We need the fixed housing for the vertical swivel of a table-mounted training arm; 120 a year, dry indoor use.

Datum: the base plate's top, z = 0, on the swivel axis.

- Plate: four M5 screws from below on a 58 mm circle at 45°, 135°, 225° and 315°; 4 mm dowels there at 20° and 270°.
- Two 6004 bearings (20 × 42 × 12), undersides at z = 12 and 45. A spacer between them has a 41.6 mm rim that shears damping grease against you.
- Sensor on the plate inside you: reaches 16.5 mm from the axis, 5 mm high.
- Return spring round you: its 3.8 mm leg comes down at radius 32.0, 90°, to z = 0.3, with 154 N. A 4 mm guide pin stands at radius 27.45, 180°.
- Room: radius 35.5 up to z = 12, then 25.4; a 40 mm flange turns above z = 59.5, its floor above 63.5.

The arm tilts you with up to 150 Nm, 4.5 kN on a bearing.

The bearings decide the shape. Both need to be in line, so I turn the housing from 6061 bar and bore both seats in one chucking. One 42 mm bore runs from z = 12 to the top. Its shoulder carries the lower bearing, and a circlip groove at z = 57 holds the upper one. The spacer's rim runs in the same bore, which leaves the 0.2 mm grease film.

The body is 48 mm outside, a 3 mm wall that stays inside the spring's guide pins. At the flange 150 Nm over 4,490 mm³ gives 33 MPa. It ends at z = 62.5, 1 mm under the turning floor.

The flange is 70 mm across and 12 thick, enough for M5 threads right through. The spring's leg hole and the reamed pin hole also go through it. Below the bearings the bore narrows to 37 mm, which clears the sensor's ears. The two dowel holes are unevenly spaced, so it fits one way only and the spring's hole can't end up in the wrong place.

The model, in build123d:

```python
"""Swivel housing. The base plate's top, z = 0 in the brief, is at z = 13 here."""

import math
from collections import namedtuple
from build123d import *

PITCH = {2: 0.4, 2.5: 0.45, 3: 0.5, 4: 0.7, 5: 0.8, 6: 1, 10: 1.5}  # ISO metric coarse threads
DRILL_POINT = 0.3  # length of a 118 degree point, as a share of the diameter
Bearing = namedtuple("Bearing", "bore outside width")
B6004 = Bearing(20, 42, 12)
Clip = namedtuple("Clip", "groove thick slot lug back")  # DIN 471 and DIN 472
CLIP42 = Clip(44.5, 1.75, 1.85, 5.9, 4.1)
DOWEL = (4, 16)
PRESS = 0.02
Coil = namedtuple("Coil", "wire radius turns pitch leg hand preload")
INNER_COIL = Coil(3.8, 31.5, 4.35, 6.9, 13.5, 1, 55)  # the return spring, 2.45 Nm/rad
LEG_PLAY = 0.2
LEG_BEND = 1.5
SWIVEL_GUIDE = (4, 30)
PLATE_Z = 5
PLATE_T = 8
PLATE_TOP = PLATE_Z + PLATE_T
HOUSING_D, HOUSING_FLANGE, HOUSING_BORE, HOUSING_TOP, HOUSING_PCD = 48, 70, 37, 75.5, 58
LOW_BEARING, HIGH_BEARING = 25, 58  # undersides; the flange ends at the lower one


def polar(radius, degrees):
    return radius * math.cos(math.radians(degrees)), radius * math.sin(math.radians(degrees))


def stepped(z, *steps, edge=0.4, inside=False):
    """One side of a turned profile as (diameter, z) points, from z through steps of (diameter, end), with its edges chamfered."""
    points, sign = [], -1 if inside else 1
    for k, (d, end) in enumerate(steps):
        free = [not 0 <= n < len(steps) or sign * (d - steps[n][0]) > 2 * edge for n in (k - 1, k + 1)]
        taper = [0 <= n < len(steps) and sign * (d - steps[n][0]) > 0 for n in (k - 1, k + 1)]  # a step too low for a chamfer is a taper, 1 long
        points += [(d - sign * 2 * edge, z), (d, z + edge)] if free[0] else [(d, z + taper[0])]
        points += [(d, end - edge), (d - sign * 2 * edge, end)] if free[1] else [(d, end - taper[1])]
        z = end
    return points


def turned(outside, inside=None, mode=Mode.ADD):
    """Revolves the section between two profiles about z."""
    inside = inside or [(0, outside[0][1]), (0, outside[-1][1])]
    with BuildSketch(Plane.XZ, mode=Mode.PRIVATE) as section:
        Polygon(*[(d / 2, z) for d, z in [*outside, *inside[::-1]]], align=None)
    revolve(section.sketch, Axis.Z, mode=mode)


def groove(floor, z, width, top):
    """A ring cut away between two diameters."""
    turned([(top, z), (top, z + width)], [(floor, z), (floor, z + width)], Mode.SUBTRACT)


Drilled = namedtuple("Drilled", "at along d depth tap thread sink ream", defaults=(0, 0, 0, 0))
UP = (0, 0, 1)


def tapped(m, at, along, thread, through=False):
    return Drilled(at, along, round(m - PITCH[m], 2), thread + (0 if through else 3 * PITCH[m]), m, thread)


def reamed(d, at, along, depth):
    return Drilled(at, along, round(d - 0.2, 1) if d < 13 else d - 0.5, depth, ream=d)


def drill(holes):
    top = (Align.CENTER, Align.CENTER, Align.MIN)
    for hole in holes:
        with Locations(Plane(hole.at, z_dir=hole.along).location):
            Cylinder((hole.ream or hole.d) / 2, hole.depth, align=top, mode=Mode.SUBTRACT)
            with Locations((0, 0, hole.depth)):
                Cone(hole.d / 2, 0, DRILL_POINT * hole.d, align=top, mode=Mode.SUBTRACT)
            if hole.tap:
                Cylinder(hole.tap / 2, hole.thread, align=top, mode=Mode.SUBTRACT)
            if hole.sink:
                Cone(hole.sink / 2, 0, hole.sink / 2, align=top, mode=Mode.SUBTRACT)


def leg_radius(coil):
    return math.hypot(coil.radius, LEG_BEND * coil.wire)


def anchor(coil, degrees, z, along, depth, play=LEG_PLAY):
    """The hole for a leg of a spring about z."""
    return Drilled((*polar(leg_radius(coil), degrees), z), along, round(coil.wire + play, 1), depth)


def guide(coil, pin, degrees):
    """Where a pin touches a coil from inside."""
    return polar(coil.radius - (coil.wire + pin[0]) / 2 - 0.15, degrees)


HOUSING_SCREWS = [polar(HOUSING_PCD / 2, a) for a in (45, 135, 225, 315)]
HOUSING_DOWELS = [polar(HOUSING_PCD / 2, a) for a in (20, 270)]  # uneven, so that the housing drops on in one place only
INNER_ANCHOR = 90
HOUSING_GUIDE_AT = guide(INNER_COIL, SWIVEL_GUIDE, INNER_ANCHOR + 90)
HOUSING = (stepped(PLATE_TOP, (HOUSING_FLANGE, LOW_BEARING), (HOUSING_D, HOUSING_TOP)),
           stepped(PLATE_TOP, (HOUSING_BORE, LOW_BEARING), (B6004.outside, HOUSING_TOP), inside=True))  # 6004 seats, H7
HOUSING_CLIP = HIGH_BEARING + B6004.width
HOUSING_HOLES = [*[tapped(5, (x, y, PLATE_TOP), UP, LOW_BEARING - PLATE_TOP, True) for x, y in HOUSING_SCREWS],
                 *[reamed(DOWEL[0] + PRESS, (x, y, PLATE_TOP), UP, LOW_BEARING - PLATE_TOP) for x, y in HOUSING_DOWELS],
                 anchor(INNER_COIL, INNER_ANCHOR, PLATE_TOP, UP, LOW_BEARING - PLATE_TOP),
                 reamed(SWIVEL_GUIDE[0] - PRESS, (*HOUSING_GUIDE_AT, PLATE_TOP), UP, LOW_BEARING - PLATE_TOP)]

with BuildPart() as housing:
    turned(*HOUSING)
    groove(HOUSING_BORE, HOUSING_CLIP, CLIP42.slot, CLIP42.groove)
    drill(HOUSING_HOLES)

result = housing.part
```
